Three sleeved motor leads, Ø3.7 and side by side at a pitch of 4.2 mm, rise from a winding past a brake star that spins at 2,020 rpm. This part keeps them straight and out of the star's way; 2,000 are needed a year. Heights are from the winding's end. The star turns at 1 to 3 mm and its spokes reach 43 mm from the axis. The row of leads stands 51 mm from the axis, square to the radius. Above, a heat sink and a circuit board, whose top is at 19.1 mm, are notched 16.6 mm wide, from 47.3 mm outward, with inner corners rounded to 2.5 mm. Both are lifted off for service while the leads stay. The winding runs hot, and the leads can be bonded.

The leads need a wall on the star's side and support across the row, but must be laid in from the other side. That is a channel: PA6-GF30, an insulator that stands the winding's heat, sawn from a plain profile since the section never changes.

Inside it is 13 mm wide for a row of 12.1, and 4 mm deep for leads of 3.7. With 1 mm walls the outside is 15 × 5 mm, which leaves 0.8 mm to each side of the notch. In the notch's rounded corners, though, sharp back edges would have only 0.1 mm, too little for a part that is set in glue: heat sink and board could catch on them. So the profile has these two outer edges rounded to 1 mm; that leaves 0.5 mm there, keeps the wall at 1 mm, and lets heat sink and board pass over it.

The closed back faces the axis at a radius of 48 mm, 5 mm from the spokes' tips. At 19 mm long it stands on the winding and ends just under the board's upper face, so the leads are guarded past the heat sink and nearly all of the board's thickness. They are bonded in the channel, and the channel to the winding.

The model, in CadQuery:

```python
"""Large lead guide. It stands on the winding with its back to the brake star; the leads are bonded in it."""

import math
import cadquery as cq

GUIDE_WALL = 1
GUIDE_LENGTH = 19

lead = 3.7
lead_pitch = lead + 0.5

# Width and depth of the channel
width = math.ceil(2 * lead_pitch + lead) + 2 * GUIDE_WALL
depth = math.ceil(lead) + GUIDE_WALL

channel = (
    cq.Workplane("XY", origin=(0, GUIDE_WALL, 0))
    .box(width - 2 * GUIDE_WALL, depth, GUIDE_LENGTH, centered=(True, False, False))
)

result = (
    cq.Workplane("XY")
    .box(width, depth, GUIDE_LENGTH, centered=(True, False, False))
    .edges("|Z and <Y").fillet(GUIDE_WALL)  # the back's outer edges, which pass the notch's rounded corners
    .cut(channel)
)
```
